A rover's gripper has its motor and wiring in an open box that needs a removable top against dust, one a year. The box is 100 mm wide, and its rim lies between two end plates 167.65 mm apart that stand 5 mm above it. Counted from the rear plate's face, four posts with M3 threaded inserts, 6 mm deep, sit at 29.65 and 135.65 mm, each 43 mm to either side of the middle. The gripper reaches among handles and panels, so this part's top should lie no higher than the end plates. No working load passes through this part.

With no load to carry, the lid only has to close the box and come off easily. It is printed in ABS as a flat plate.

It is 5 mm thick, which brings it level with the end plates. At 167.25 mm it is 0.4 mm shorter than the space between them, so it drops in without filing. Its width is the box's 100 mm.

Both long upper edges have a 3 mm chamfer, so the gripper slides off a panel's edge and doesn't hook on it. The lid is printed on its inner face. The chamfers then face up and need no support, and a brim keeps the corners of the flat plate from lifting.

Four plain 3.4 mm holes take M3 × 10 screws. These have 5 mm in the lid and 5 mm in the 6 mm inserts, so they don't reach the bottom. Their low heads stand 1.65 mm above the lid.

The model, in CadQuery:

```python
"""Gripper lid. x = 0 lies 72.35 mm behind the rear plate's face, and z = 0 lies 24 mm below the box's rim."""

import cadquery as cq

THICK = 6.35
CLEAR = {3: 3.4, 4: 4.5, 5: 5.5, 6: 6.6, 8: 9}
HAND_X = 66
NOSE_X = 240
HAND_WIDTH = 100
HAND_HEIGHT = 58
LID = 5
LID_SCREWS = [(x, y) for x in (102, 208) for y in (-43, 43)]

TUB_START, LID_Z = HAND_X + THICK, HAND_HEIGHT / 2 - LID

result = (
    cq.Workplane("XY", origin=((NOSE_X + TUB_START) / 2, 0, LID_Z))
    .box(NOSE_X - TUB_START - 0.4, HAND_WIDTH, LID, centered=(True, True, False))
    .faces(">Z")
    .edges("|X")
    .chamfer(3)
    .faces(">Z")
    .workplane(origin=(0, 0, 0))
    .pushPoints(LID_SCREWS)
    .hole(CLEAR[3])
)
```
